A spring balancer swings between two ears on a robot's turret, on one pin from each side. Please design that pin; with two to a robot, we need 300 a year.

Distances are from the balancer's middle. The ear lies from 150 to 190 mm, with a Ø50 H7 bore and six M8 threads evenly spaced on Ø74 in its outer face, which is 108 mm across. Two of the threads lie level with the bore. Inside it, the barrel holds a flanged bronze bush with a 40 mm bore. The bush's flange faces outward at 144.8 mm, and its inner end is at 118.8 mm.

The two pins together must keep the barrel central. They share 33 kN, directed along the balancer. The barrel rocks by up to 19° either way from the level line as the arm leans. The bush needs fresh grease from outside through an M10 × 1 nipple, and fitters must be able to pull the pin.

The pin is stepped so that it goes in from outside: a Ø104 flange, a Ø50 part for the ear and a Ø40 journal for the bush.

The Ø50 part ends at 145 mm from the middle, 0.2 mm short of the bush's flange. With one pin on each side, these two shoulders keep the barrel central.

Each pin takes 16.5 kN. On a journal 26 mm long that is 16,500 / (40 × 26) = 16 MPa for the bronze. With the load 13 mm from the step, bending there is 16,500 × 13 / 6,280 = 34 MPa. Wear matters more than strength, so 42CrMo4 is turned, then hardened and ground.

Grease enters a central Ø6 hole and leaves by a Ø4 hole at the middle of the bush, a quarter turn from the springs' pull. The pin must go in with this hole straight up or down, as its six screws also let it in 60° off. With the nipple out, its M10 × 1 thread takes a puller. Pull the pin only when the arm is propped upright, the barrel slung and the rod's pin to the arm out: until then the springs load each trunnion pin with over 9 kN. The rod's pin carries twice that, so before it is drawn, two M16 × 1.5 screws in place of the plugs in the balancer's lid must push the piston forward until that pin is free. Back them off afterwards, and a collar on the rod holds the springs' force inside the balancer. Six M8 heads are sunk in the 14 mm flange.

The model, in build123d:

```python
"""Trunnion pin. z = 0 is the flange's outer face, 204 mm from the balancer's middle, and z runs inward; x lies level."""

from math import cos, radians, sin
from typing import NamedTuple
from build123d import *

X, Y, Z = Vector(1, 0, 0), Vector(0, 1, 0), Vector(0, 0, 1)
ORIGIN = Vector(0, 0, 0)
STOCK = 3  # machining stock on castings; this pin's seats have none
LEAD = 0.5  # lead-in chamfer
EDGE = 0.5
LIP_LEAD = (1.2, 3.3)  # depth and length of the 20 degree cone that opens a seal's lip
SLIP = 0.04
PITCH = {3: 0.5, 4: 0.7, 5: 0.8, 6: 1, 8: 1.25, 10: 1.5, 12: 1.75, 16: 2}
CLEAR = {3: 3.4, 4: 4.5, 5: 5.5, 6: 6.6, 8: 9, 10: 11, 12: 13.5, 16: 17.5}
HEAD = {3: 5.5, 4: 7, 5: 8.5, 6: 10, 8: 13, 10: 16, 12: 18, 16: 24}


def frame(at, axis, turn=0):
    """A place whose z is the axis; its x is X, or Y where the axis lies along X."""
    return Location(Plane(at, x_dir=Y if abs(axis.X) > 0.9 else X, z_dir=axis)) * Rot(0, 0, turn)


def polar(r, angle):
    return r * cos(radians(angle)), r * sin(radians(angle))


def spaced(count, first=0):
    return [first + k * 360 / count for k in range(count)]


def ring(at, axis, d, angles):
    """Points on a bolt circle."""
    return [(frame(at, axis) * Pos(*polar(d / 2, a))).position for a in angles]


def sketch(plane, corners):
    """A polygon; a third number rounds that corner."""
    with BuildSketch(plane) as shape:
        Polygon(*[c[:2] for c in corners], align=None)
        for u, v, r in (c for c in corners if len(c) > 2 and c[2]):
            fillet(shape.vertices().sort_by_distance((u, v, 0))[0], r)
    return shape.sketch


def turned(profile, at=ORIGIN, axis=Z, mode=Mode.ADD):
    """Revolves corners (radius, height) about the axis."""
    radial = Y if abs(axis.X) > 0.9 else X
    revolve(sketch(Plane(at, x_dir=radial, z_dir=radial.cross(axis)), profile), Axis(at, axis), mode=mode)


class Holes(NamedTuple):
    """Holes of one kind. Their mouths lie at the points, and "out" points away from the metal."""
    name: str
    at: list
    out: Vector
    d: float
    depth: float
    thread: float = 0  # length of thread
    pitch: float = 0
    reamed: bool = False
    through: bool = False
    sink: float = 0  # diameter of a countersink

    @property
    def drill(self):
        return round(self.d - self.pitch + 0.001, 1) if self.thread else self.d

    def cutter(self):
        r, core = self.d / 2, self.drill / 2
        mouth = [(0, 0.01), (self.sink / 2, 0.01), (r, r - self.sink / 2)] if self.sink else [(0, 0.01), (r, 0.01)]
        step = [(r, -self.thread), (core, -self.thread)] if 0 < self.thread < self.depth else []
        end = [(r, -self.depth), (0, -self.depth)] if self.through else [(core, -self.depth), (0, -self.depth - 0.6 * core)]
        with BuildPart() as tool:
            turned(mouth + step + end)
        return tool.part

    def places(self, lift=0):
        return [frame(p + self.out * lift, self.out) for p in self.at]

    def threads(self):
        return [{"male": False, "d": self.d, "pitch": self.pitch, "from": p, "to": p - self.out * self.thread} for p in self.at]


def tapped(name, at, out, d, length, through=False, pitch=0, sink=0):
    """Tapped holes for screws that go in by that length, or through a wall of that thickness."""
    pitch = pitch or PITCH[d]
    thread = length if through else round(length + 1.75 * pitch)
    return Holes(name, at, out, d, length if through else round(thread + 2.5 * pitch), thread, pitch, False, through, sink)


def broken(feature):
    """Holes or seats that lie open to the hand, with their mouths chamfered."""
    return feature._replace(**{"sink": feature.d + 2 * EDGE} if isinstance(feature, Holes) else {"edge": EDGE})


def clearance(name, at, out, d, wall):
    return Holes(name, at, out, CLEAR[d], wall, through=True)


class Seat(NamedTuple):
    """Round milled faces, counterbores or bores: the floor lies "depth" under each point."""
    name: str
    at: list
    out: Vector
    d: float
    depth: float = 0
    cored: float = 0  # the hole that is there before
    stock: float = STOCK  # metal above the point
    fit: bool = False  # finished to H7, with a lead-in
    edge: float = 0  # chamfer on its rim, at the top of the stock

    def cutter(self):
        r, top = self.d / 2, self.stock + 0.5
        c, rim = (2 * LEAD, 0) if self.fit else (self.edge, self.stock)
        mouth = [(r + c, top), (r + c, rim), (r, rim - c)] if c else [(r, top)]
        with BuildPart() as tool:
            turned([(0, top), *mouth, (r, -self.depth), (0, -self.depth)])
        return tool.part

    def places(self):
        return [frame(p, self.out) for p in self.at]


def counterbores(name, at, out, d, depth):
    return Seat(name, at, out, HEAD[d] + (2 if d > 8 else 1), depth, 0, 0)


def machine(*work):
    """Cuts seats, flats and holes from the part that is being built."""
    for feature in work:
        cutter = feature.cutter()
        with Locations(*feature.places()):
            add(cutter, mode=Mode.SUBTRACT)


class Round(NamedTuple):
    """A turned piece along z from 0: steps (diameter, z of its end) outside and inside."""
    outside: list
    inside: list = ()
    lands: tuple = ()  # outside diameters on which a seal's lip runs

    @property
    def length(self):
        return self.outside[-1][1]

    def wall(self, inner=False):
        """Corners (radius, z) of one wall, with lead-in chamfers."""
        steps, way = (self.inside, -1) if inner else (self.outside, 1)
        radii = [d / 2 for d, _ in steps]
        ends, points = [0, *(z for _, z in steps)], []
        for k, r in enumerate(radii):
            for z, toward, other in ((ends[k], 1, k - 1), (ends[k + 1], -1, k + 1)):
                rise = way * (r - radii[other]) if 0 <= other < len(radii) else 2
                c = (LEAD if rise > 1.2 else 0.3 if rise > 0.6 else 0) if ends[k + 1] - ends[k] > 1.2 else 0
                depth, run = LIP_LEAD if c == LEAD and 2 * r in self.lands else (c, c)
                points += [(r - way * depth, z), (r, z + toward * run)][::toward] if c else [(r, z)]
        return points

    def profile(self):
        return self.wall() + (self.wall(True)[::-1] if self.inside else [(0, self.length), (0, 0)])


EAR_OUT = 190


def turned_piece(shape, *work, grooves=()):
    with BuildPart() as piece:
        turned(shape.profile())
        for groove in grooves:
            turned(groove, mode=Mode.SUBTRACT)
        machine(*work)
    return piece.part


PIN_FLANGE, PIN_SEAT = 14, 5.5
TRUNNION_PIN = Round([(104, PIN_FLANGE), (50 - SLIP, PIN_FLANGE + EAR_OUT - 145), (40 - SLIP, PIN_FLANGE + EAR_OUT - 119)])
NIPPLE_HOLE = tapped("grease nipple, or a puller", [ORIGIN], -Z, 10, 12, pitch=1)


def pin_work(circle, angles):
    at = ring(ORIGIN, Z, circle, angles)
    return [broken(counterbores("screws", at, -Z, 8, PIN_FLANGE - PIN_SEAT)), clearance("screws", at, -Z, 8, PIN_FLANGE), NIPPLE_HOLE]


def grease_way(pin, z):
    """From the nipple along the pin, and out on the unloaded side of its hardened journal"""
    r = pin.outside[-1][0] / 2
    return [Holes("grease way", [ORIGIN], -Z, 6, z + 3), Holes("grease outlet", [Vector(0, r, z)], Y, 4, r, through=True)]


TRUNNION_PIN_WORK = pin_work(74, spaced(6))
TRUNNION_GREASE = grease_way(TRUNNION_PIN, TRUNNION_PIN.length - 13)

result = turned_piece(TRUNNION_PIN, *TRUNNION_PIN_WORK, *TRUNNION_GREASE)
```
